- Hip block of a walking robot's right leg; it holds two servos and swings with the leg.
- Datum: swing axis at the block's underside; x aft, y outward, z up.
- Servos: case 22.5 × 12 × 22.5 mm, shaft 6 mm from one end; tabs 16 mm above the case bottom, screw holes 8.75 and 19.25 mm from the shaft.
- Swing servo: upright on the axis, bottom at z = 4, short end aft. Its lead leaves there, 4 mm above the bottom, and can't be unplugged.
- Lift servo: shaft aft on the axis y = 14, z = 23, bottom at x = -18, short end up.
- Below: a 3 mm pin enters 3.2 mm on the swing axis.
- Yoke: an M2 shoulder screw on the lift axis, seated at x = -21.5.
- Rod: an M3 screw at y = 28, z = 16.5, parallel to the lift axis; washer face at x = -4.85.
- Loads: 0.245 N m per servo; 2.5 N up at the foot, y = 148.
- 60 a year.

Two servos at right angles and three pivots must keep their places in one light block. It is printed upright in PETG, with two pockets side by side and a 1.6 mm wall between them.

The inner pocket is open toward the body, with a slot for the lead, so the swing servo slides in sideways with its lead on. It hangs on its tabs, 0.4 mm clear of the floor. The outer pocket is open at the top and aft. A block under the lift servo's case takes the lower tab's screw.

The floor, 3.6 mm thick under the swing servo, holds the lower pin in a drilled 3.1 mm hole. An ear 3.2 mm thick rises to the lift axis and takes a heat-set insert, as an M2 thread in plastic would not last. The rod's lug is 3.6 mm thick, and its underside slopes at 45 degrees so that it prints without support. Round holes perforate the outer and front walls.

The model, in FreeCAD:

```python
"""Carrier right."""

import math
import FreeCAD as App
import Part
from FreeCAD import Vector

PLAY = 0.3  # from the ear to the yoke in front of it, and to the lift servo behind it
FIT = 0.2  # round a bought part in a filament pocket
LEAD_IN = 0.4
PIN_DRILL = 3.1
SMALL_PILOT = 1.6
SERVO_W = 12
SERVO_NEAR = 6
SERVO_FAR = 16.5
TAB_Z = 16
TAB_HOLE = 2.75
HORN_ARM_Z = 29.1
TAB_HOLES = (SERVO_NEAR + TAB_HOLE, -SERVO_FAR - TAB_HOLE)
CARRIER_FLOOR, CARRIER_WALL, OUTER_WALL, EAR_T, EAR_R = 4, 1.6, 2, 3.2, 4.5
CARRIER_H = CARRIER_FLOOR + TAB_Z
CARRIER_FRONT, CARRIER_REAR, OUTER_REAR = -21.5, 11, 3.5
POCKET = SERVO_W / 2 + FIT
LIFT_OUT, LIFT_H = 2 * POCKET + CARRIER_WALL, 23
CARRIER_IN, CARRIER_OUT = -POCKET - CARRIER_WALL, LIFT_OUT + POCKET + OUTER_WALL
LIFT_SERVO_X = CARRIER_FRONT + EAR_T + PLAY
INSERT_D = 3
LUG_OUT, LUG_H, LUG_R = 28, 16.5, 4.2
VENT_D, VENT_LOW, VENT_HIGH, VENT_PITCH, VENT_FIRST = 3.2, 6.5, 14, 3.6, -16.6
LEAD_SLOT_END, LEAD_SLOT_TOP = 2.4, 9.2
STRUT_T = 2.2
YOKE_FRONT, YOKE_REAR = CARRIER_FRONT - PLAY - STRUT_T, LIFT_SERVO_X + HORN_ARM_Z
LEG_PLANE = (YOKE_REAR + YOKE_FRONT) / 2
LEG_T = 3.6
TONGUE_T = 3.2
LEG_REAR = LEG_PLANE + TONGUE_T / 2


def polar(start, length, angle):
    return (start[0] + length * math.cos(math.radians(angle)), start[1] + length * math.sin(math.radians(angle)))


LIFT_AXIS, LUG_AXIS = (LIFT_OUT, LIFT_H), (LUG_OUT, LUG_H)


def prism(points, along):
    """A closed polygon, extruded."""
    return Part.Face(Part.makePolygon(points + points[:1])).extrude(along)


def bore(plane, d, depth, lead_in=LEAD_IN):
    """A hole into the face at plane, with a chamfered mouth."""
    tool = Part.makeCylinder(d / 2, depth - lead_in, Vector(0, 0, -depth))
    tool = tool.fuse(Part.makeCone(d / 2, d / 2 + lead_in, lead_in, Vector(0, 0, -lead_in)))
    tool.Placement = plane
    return tool


def drill(at, out, d, depth, lead_in=LEAD_IN):
    """That hole with its mouth at a point, facing out."""
    return bore(App.Placement(Vector(*at), App.Rotation(Vector(0, 0, 1), Vector(*out))), d, depth, lead_in)


tab_x, seat_h = LIFT_SERVO_X + TAB_Z, LIFT_H - SERVO_FAR - FIT / 2

carrier = prism([Vector(CARRIER_FRONT, CARRIER_IN + 2, 0), Vector(CARRIER_FRONT + 2, CARRIER_IN, 0),
                 Vector(CARRIER_REAR - 2, CARRIER_IN, 0), Vector(CARRIER_REAR, CARRIER_IN + 2, 0),
                 Vector(CARRIER_REAR, -CARRIER_IN, 0), Vector(OUTER_REAR, -CARRIER_IN, 0),
                 Vector(OUTER_REAR, CARRIER_OUT, 0), Vector(CARRIER_FRONT, CARRIER_OUT, 0)],
                Vector(0, 0, CARRIER_H))

# the swing servo sits on its tabs, clear of the floor
floor = CARRIER_FLOOR - 2 * FIT
front, rear = -SERVO_FAR - FIT, SERVO_NEAR + FIT
carrier = carrier.cut(prism([Vector(front - LEAD_IN, CARRIER_IN, floor), Vector(front, CARRIER_IN + LEAD_IN, floor),
                             Vector(front, POCKET, floor), Vector(rear, POCKET, floor),
                             Vector(rear, CARRIER_IN + LEAD_IN, floor), Vector(rear + LEAD_IN, CARRIER_IN, floor)],
                            Vector(0, 0, CARRIER_H)))
carrier = carrier.cut(Part.makeBox(30, 2 * POCKET, CARRIER_H,
                                   Vector(CARRIER_FRONT + EAR_T, LIFT_OUT - POCKET, CARRIER_WALL)))

# the servo's lead slides in with it, under the seat of the rear tab
lead_slot = [(LEAD_SLOT_END, floor), (LEAD_SLOT_END, LEAD_SLOT_TOP), (-POCKET, LEAD_SLOT_TOP + LEAD_SLOT_END + POCKET),
             (-POCKET, CARRIER_H), (CARRIER_IN, CARRIER_H), (CARRIER_IN, floor)]
carrier = carrier.cut(prism([Vector(SERVO_NEAR, y, z) for y, z in lead_slot], Vector(CARRIER_REAR - SERVO_NEAR, 0, 0)))

# the seat for the lift servo's lower tab
carrier = carrier.cut(Part.makeBox(10, 2 * POCKET, CARRIER_WALL, Vector(tab_x, LIFT_OUT - POCKET, 0)))
seat = Part.makeBox(8, 6, seat_h, Vector(tab_x - 8, LIFT_OUT - 3, 0))

# the ear for the yoke's pivot
ear_sides = Part.makePolygon([Vector(CARRIER_FRONT, LIFT_OUT - EAR_R, LIFT_H), Vector(CARRIER_FRONT, LIFT_OUT - EAR_R, CARRIER_H),
                              Vector(CARRIER_FRONT, LIFT_OUT + EAR_R, CARRIER_H), Vector(CARRIER_FRONT, LIFT_OUT + EAR_R, LIFT_H)])
ear_round = Part.Arc(Vector(CARRIER_FRONT, LIFT_OUT + EAR_R, LIFT_H), Vector(CARRIER_FRONT, LIFT_OUT, LIFT_H + EAR_R),
                     Vector(CARRIER_FRONT, LIFT_OUT - EAR_R, LIFT_H))
ear = Part.Face(Part.Wire(ear_sides.Edges + [ear_round.toShape()])).extrude(Vector(EAR_T, 0, 0))

# the lug for the rod
chin = polar(LUG_AXIS, LUG_R, -45)
slope = math.degrees(math.atan2(LUG_H + LUG_R - CARRIER_H, LUG_OUT - CARRIER_OUT))
brow = polar(LUG_AXIS, LUG_R, 90 + 2 * slope)  # where the sloping top meets the round
lug_sides = Part.makePolygon([Vector(LEG_REAR, *brow), Vector(LEG_REAR, CARRIER_OUT, CARRIER_H),
                              Vector(LEG_REAR, CARRIER_OUT, chin[1] - chin[0] + CARRIER_OUT), Vector(LEG_REAR, *chin)])
lug_round = Part.Arc(Vector(LEG_REAR, *chin), Vector(LEG_REAR, LUG_OUT + LUG_R, LUG_H), Vector(LEG_REAR, *brow))
lug = Part.Face(Part.Wire(lug_sides.Edges + [lug_round.toShape()])).extrude(Vector(-LEG_T, 0, 0))

carrier = carrier.fuse(seat).fuse(ear).fuse(lug).removeSplitter()

holes = [
    drill((LEG_REAR - LEG_T, *LUG_AXIS), (-1, 0, 0), PIN_DRILL, LEG_T),
    drill((CARRIER_FRONT, *LIFT_AXIS), (-1, 0, 0), INSERT_D, EAR_T, 0.2),
    drill((0, 0, 0), (0, 0, -1), PIN_DRILL, CARRIER_FLOOR, 0.5),
    drill((tab_x, LIFT_OUT, LIFT_H + TAB_HOLES[1]), (1, 0, 0), SMALL_PILOT, 8, 0.2),
]
for x in TAB_HOLES:
    holes.append(Part.makeCylinder(SMALL_PILOT / 2, 6.4, Vector(x, 0, CARRIER_H), Vector(0, 0, -1)))
for k in range(3):
    at = Vector(VENT_FIRST + k * VENT_PITCH, CARRIER_OUT, VENT_HIGH if k == 1 else VENT_LOW)
    holes.append(Part.makeCylinder(VENT_D / 2, OUTER_WALL, at, Vector(0, -1, 0)))
for y, z in [(k * VENT_PITCH, h) for k in (-1, 1) for h in (VENT_LOW, VENT_HIGH)] + [(LIFT_OUT, VENT_LOW)]:
    holes.append(Part.makeCylinder(VENT_D / 2, 5, Vector(CARRIER_FRONT, y, z), Vector(1, 0, 0)))
for hole in holes:
    carrier = carrier.cut(hole)

result = carrier.removeSplitter()
Part.show(result)
```
